Nine steel plates, 0.8 mm thick and spaced at 2 mm, split the arc in a circuit breaker and need a side piece on each flank to hold them in line. Every plate has a tab, 3 mm wide, that stands out 1 mm from its flank; the last 0.4 mm is spread to lock the stack. The side piece drops into a shallow frame in the case, 19 x 8.2 mm. It has to keep the plates insulated from one another and survive a few milliseconds of arc heat without melting. With two in each breaker, 4,000,000 are used a year.

Most cheap plastics would melt beside an arc. Vulcanised fibre chars instead, insulates, and can be punched from strip, so that is the material.

The tab fixes the thickness: it stands out 1 mm and needs 0.4 mm for spreading, which leaves 0.6 mm. The outline is a plain rectangle of 18.8 x 8 mm, with 0.1 mm of play all round in its frame.

Nine slots at 2 mm pitch take the tabs. At 0.85 x 3.05 mm they are only 0.05 mm larger than the tabs, so the plates stand parallel. Between slots 1.15 mm of fibre remains, and nearly 1 mm at each end, enough to punch without tearing. The piece is symmetrical, so it fits either flank and either way up.

The part in OpenSCAD (millimetres):

```openscad
// Chute cheek.

$fn = 96;

SPLITTERS = 9;
SPLITTER_PITCH = 2;
SPLITTER_T = 0.8;
CHEEK = [18.8, 8];
CHEEK_T = 0.6;
TAB = 3;
SPLITTER_X = [for (i = [0 : SPLITTERS - 1]) (i - (SPLITTERS - 1) / 2) * SPLITTER_PITCH];
CHEEK_SLOT = [SPLITTER_T + 0.05, TAB + 0.05];

linear_extrude(height = CHEEK_T)
    difference() {
        square(CHEEK, center = true);
        for (x = SPLITTER_X)
            translate([x, 0])
                square(CHEEK_SLOT, center = true);
    }
```
